- Keeps chips and coolant out of a sleeve that slides 500 mm and swings 90° on a column; one at each end.
- Column: 149.95 mm, hard and ground, with an open cam slot, 40 mm wide and 603 mm long, that passes under both wipers. This part must never touch it.
- Sleeve: 196 mm outside, with a 162 mm bore. A pressed bronze bush begins 10 mm inside the end face.
- Holds a bought, cased wiper, 150 × 158 × 5 mm, which must be replaceable from outside.
- At the end of travel 8.5 mm are free before the sleeve's face.
- Carries wiper friction only. 300 a year.

A bought wiper needs a seat of 158 mm, but the sleeve's bore is 162 mm. A ring bridges the two. It is turned from S235, since it carries almost no load, and zinced against coolant.

A spigot of 162.09 mm presses 10 mm into the sleeve and ends against the bronze bush, which it also keeps from creeping out. A 6 mm flange, as wide as the sleeve, covers the end face and stops the ring at its depth. It leaves 2.5 mm free at the end of travel.

The wiper's seat opens outward and is 5 mm deep, so a worn wiper comes out with the ring in place. Behind it the bore narrows to 151 mm. That gives the wiper a shoulder, and still clears the column by 0.5 mm all round.

The wiper can't seal the column's cam slot. Chips and coolant that fall into its 40 mm width can pass under the lip into the sleeve, and no change to this ring stops them. A cover on the column won't do: the sleeve runs over all 603 mm of the slot, and the 2.5 mm left at the end of travel are too few for a folded bellows. The machine needs a splash guard between the cutting area and the column, outside the arm's sweep, with a hatch that opens only for the tool change.

CAD program (build123d, mm):

```python
"""Wiper ring."""

from dataclasses import dataclass
from build123d import *

BIG_PRESS = 0.09
COLUMN_D = 150
SLEEVE_D = 196
BUSH_D = 162
RING_T, RING_IN, WIPER_D, WIPER_T = 6, 10, 158, 5


def drill(*patterns):
    for holes in patterns:
        cutter = holes.cutter()
        add([cutter.moved(at) for at in holes.at], mode=Mode.SUBTRACT)


@dataclass
class Turned:
    """Steps along z from start: (diameter, up to z), or (diameter, up to z, diameter there) for a cone."""

    start: float
    outside: list
    inside: list = ()
    edge: float = 0.5
    threads: tuple = ()  # diameter, pitch, from, to

    @property
    def end(self):
        return self.outside[-1][1]

    def is_groove(self, steps, i, side):
        if not 0 < i < len(steps) - 1 or len(steps[i]) > 2:
            return False
        return steps[i][1] - steps[i - 1][1] <= 8 and all(side * (steps[k][0] - steps[i][0]) > 0 for k in (i - 1, i + 1))

    def flank(self, side):
        """(radius, z) along the outside (1) or the inside (-1), with its edges chamfered."""
        steps = self.outside if side > 0 else self.inside or [(0, self.end)]
        corners, z = [], self.start
        for i, (d, end, *cone) in enumerate(steps):
            ends = []
            for k, at, inward in ((i - 1, z, 1), (i + 1, end, -1)):
                if cone or not d:
                    ends.append([((cone[0] if cone and inward < 0 else d) / 2, at)])
                    continue
                beside = None if not 0 <= k < len(steps) else steps[k][2] if k < i and len(steps[k]) > 2 else steps[k][0]
                drop = self.edge if beside is None else 0 if self.is_groove(steps, k, side) else side * (d - beside) / 2
                c = max(min(self.edge, drop, (end - z) / 3), 0)
                ends.append([(d / 2 - side * c, at), (d / 2, at + inward * c)][::inward])
            corners, z = corners + ends[0] + ends[1], end
        return list(dict.fromkeys((round(r, 4), round(z, 4)) for r, z in corners))

    def section(self):
        inside = [p for p in self.flank(-1)[::-1] if p not in self.flank(1)]
        if self.inside and not self.inside[0][0]:
            inside = inside[:-2] + [(0, self.inside[0][1]), (0, self.start)]
        return Face(Wire.make_polygon([(r, 0, z) for r, z in self.flank(1) + inside]))


def turned(shape, *holes):
    with BuildPart() as part:
        revolve(shape.section(), Axis.Z)
        drill(*holes)
    return part.part


WIPER_RING = Turned(-RING_T, [(SLEEVE_D, 0), (BUSH_D + BIG_PRESS, RING_IN)], [(WIPER_D, WIPER_T - RING_T), (COLUMN_D + 1, RING_IN)])

result = turned(WIPER_RING)
```
